This is the head of a drone's retracting leg: it turns 80 degrees on a 6 mm pivot pin and joins the leg to its lifting links. Positions are from the pivot, with the leg pointing down.

The pin runs in two bushes, 8 mm outside with 12 x 1 mm flanges. The fork around it is 26.7 mm wide, of which a spring washer takes 0.7. The leg ends in a 26 mm round face, 22 mm inboard and 6 mm down, with an M6 thread in its middle and, 9.5 mm outboard of that, a 3.1 mm hole for a 3 mm spring pin that is pressed into this part. Two links, 17.4 mm apart inside, pull on 6 mm pins 20 mm from the pivot, outboard and 17 degrees down. Their other eyes, 6.5 mm in radius, pass 14 mm above the pivot, and an M4 drive screw runs midway between them.

Landings put 450 N into the links, and up to 49 N m of sideways twist into the pivot. Quantity: 120 a year.

Everything crowds round the pivot, so the part is milled from 7075 to keep thin sections strong.

The fork leaves 24 mm of width after flanges and washer. The hub's radius is 7 mm, because the links' eyes come down to 7.5 mm above the pivot. That still leaves 3 mm of wall round the 8 mm bushes. They sit about 17 mm apart, so the 49 N m twist loads each with 2.9 kN, or about 69 MPa on the pin.

The horn is 17 mm wide and forked by a 5 mm gap for the drive screw. Each 6 mm cheek holds a pin, pressed into a 5.97 mm bore. The horn tapers to a 5.5 mm radius at its tip.

A flat backs the leg's face over 24 of its 26 mm width. One M6 screw clamps it, with its head sunk 6 mm and 7 mm of metal below, and a 3 mm pin hole keys the leg against turning. A single screw is then enough to change a leg.

CAD program (CadQuery, mm):

```python
"""Trunnion. The head of a leg, with a forked horn. With the gear raised, one screw takes the leg off."""

import math
import cadquery as cq

CLEAR = {2: 2.4, 2.5: 2.9, 3: 3.4, 4: 4.5, 6: 6.6}
PIN_D = 3  # ISO 8752 spring pins, in drilled holes
LEAD_IN = 0.5
LEAN = 10
LEG_OFFSET = 22
KNEE_BUSH = (8, 8, 12, 1)
TRUNNION_W, TRUNNION_LOW, HUB_R, EYE_R, HEAD_SEAT = 24, -6, 7, 5.5, (11, 6)
HORN_R = 20
HORN_W = 17
HORN_GAP = 5
HORN_BORE = 5.97
LINK_L = 16.5
NUT_RISE = 14
SOCKET_NECK = (26, 4)
SOCKET_KEY = 9.5


def polar(radius, angle, across=0):
    """The point at that radius and angle, moved sideways by across."""
    c, s = math.cos(math.radians(angle)), math.sin(math.radians(angle))
    return radius * c - across * s, radius * s + across * c


HORN_DOWN = math.degrees(math.asin((NUT_RISE - LINK_L) / HORN_R))
HORN_ANGLE = HORN_DOWN - LEAN  # from the leg's x
HORN_EYE = polar(HORN_R, HORN_ANGLE)

# the outline, seen along the pivot
back, taper = -LEG_OFFSET - SOCKET_NECK[0] / 2, math.degrees(math.asin((HUB_R - EYE_R) / HORN_R))
round_the_end = (HORN_ANGLE - 90 + taper, HORN_ANGLE, HORN_ANGLE + 90 - taper)
hub = [polar(HUB_R, a) for a in round_the_end]
tip = [(HORN_EYE[0] + x, HORN_EYE[1] + y) for x, y in (polar(EYE_R, a) for a in round_the_end)]
heel = (hub[0][0] + (TRUNNION_LOW - hub[0][1]) / math.tan(math.radians(HORN_ANGLE + taper)), TRUNNION_LOW)

body = (
    cq.Workplane("XZ", origin=(0, TRUNNION_W / 2, 0))
    .moveTo(0, HUB_R)
    .lineTo(back, HUB_R)
    .lineTo(back, TRUNNION_LOW)
    .lineTo(*heel)
    .lineTo(*hub[0])
    .threePointArc(hub[1], (0, HUB_R))
    .close()
    .extrude(TRUNNION_W)
    .edges("|Y")
    .edges(cq.selectors.NearestToPointSelector((heel[0], 0, heel[1])))
    .fillet(6.5)
)

# the tapered horn, from inside the hub to the eye
horn = (
    cq.Workplane("XZ", origin=(0, HORN_W / 2, 0))
    .moveTo(*hub[0])
    .lineTo(*tip[0])
    .threePointArc(tip[1], tip[2])
    .lineTo(*hub[2])
    .close()
    .extrude(HORN_W)
)

# the lead screw passes between the cheeks
gap = (
    cq.Workplane("XY")
    .box(HORN_R, HORN_GAP, 4 * HUB_R, centered=(False, True, True))
    .translate((HUB_R + 2, 0, 0))
    .rotate((0, 0, 0), (0, 1, 0), -HORN_ANGLE)
)

front = cq.Workplane("XZ", origin=(0, -TRUNNION_W / 2, 0))
trunnion = (
    body.union(horn)
    .cut(gap)
    .copyWorkplane(front)
    .pushPoints([(0, 0)])
    .hole(KNEE_BUSH[0])
    .copyWorkplane(front)
    .pushPoints([HORN_EYE])
    .hole(HORN_BORE)
)
trunnion = (
    trunnion.edges("%CIRCLE")
    .filter(lambda e: abs(e.radius() - KNEE_BUSH[0] / 2) < 1e-4)
    .chamfer(LEAD_IN)
)
trunnion = (
    trunnion.edges("%CIRCLE")
    .filter(lambda e: abs(e.radius() - HORN_BORE / 2) < 1e-4 and abs(e.Center().y) > HORN_GAP)
    .chamfer(0.3)
)

top = cq.Workplane("XY", origin=(0, 0, HUB_R))
trunnion = (
    trunnion.copyWorkplane(top)
    .pushPoints([(-LEG_OFFSET, 0)])
    .cboreHole(CLEAR[6], *HEAD_SEAT)
    .copyWorkplane(top)
    .pushPoints([(SOCKET_KEY - LEG_OFFSET, 0)])
    .hole(PIN_D)
)

result = trunnion
```
